Twelve magnets spin round the stator of a drone motor, and this part holds them and closes their magnetic circuit. Heights in mm from the motor's mounting face.
- Magnets: 0.13 g each, outer radius 8.43, from z = 4.2 to 8.2, bonded in place.
- The rotor's top has a spigot, 16.88 mm in diameter, and a shoulder at z = 9.
- Motor wires leave underneath, up to z = 2.5.
- A fixed cover ends 10.9 mm from the axis.
- 36,000 rpm, with damp grass about.
- Rotating mass slows the motor's response, so keep it low.
- Yearly need: 8,000.

The magnets' flux has to return through this part, so it must be magnetic: mild steel S235, blackened. Blackening alone does not keep rust off in damp grass, so the steel left bare is waxed as well. That is done after bonding, as the adhesive needs a bore free of oil and wax. It is turned, bored and parted from tube, which leaves little to cut away.

The bore is 16.9 mm, for a thin bond on the magnets and a close fit on the spigot. The wall is 0.8 mm. That is thin for the flux, and I accept a small loss in return for a light rotor and 1.6 mm of air to the cover.

Strength is ample. At 36,000 rpm each magnet presses outward with 0.00013 x 3770² x 0.0078 = 14 N, so the steel holds it and not the adhesive. With its own weight the ring sees about 15 MPa.

It runs from z = 3.6 to 9, past the magnets at both ends and clear of the wires. Small chamfers help it on to the spigot.

CAD program (CadQuery, mm):

```python
"""Magnet ring."""

import cadquery as cq

RING_D, RING_BORE, RING_Z, RING_TOP = 18.5, 16.9, 3.6, 9
BREAK = 0.15

bore, out = RING_BORE / 2, RING_D / 2

result = (
    cq.Workplane("XZ")
    .polyline([
        (bore, RING_Z),
        (out - BREAK, RING_Z),
        (out, RING_Z + BREAK),
        (out, RING_TOP - BREAK),
        (out - BREAK, RING_TOP),
        (bore + BREAK, RING_TOP),
        (bore, RING_TOP - BREAK),
    ])
    .close()
    .revolve(360, (0, 0, 0), (0, 1, 0))
)
```
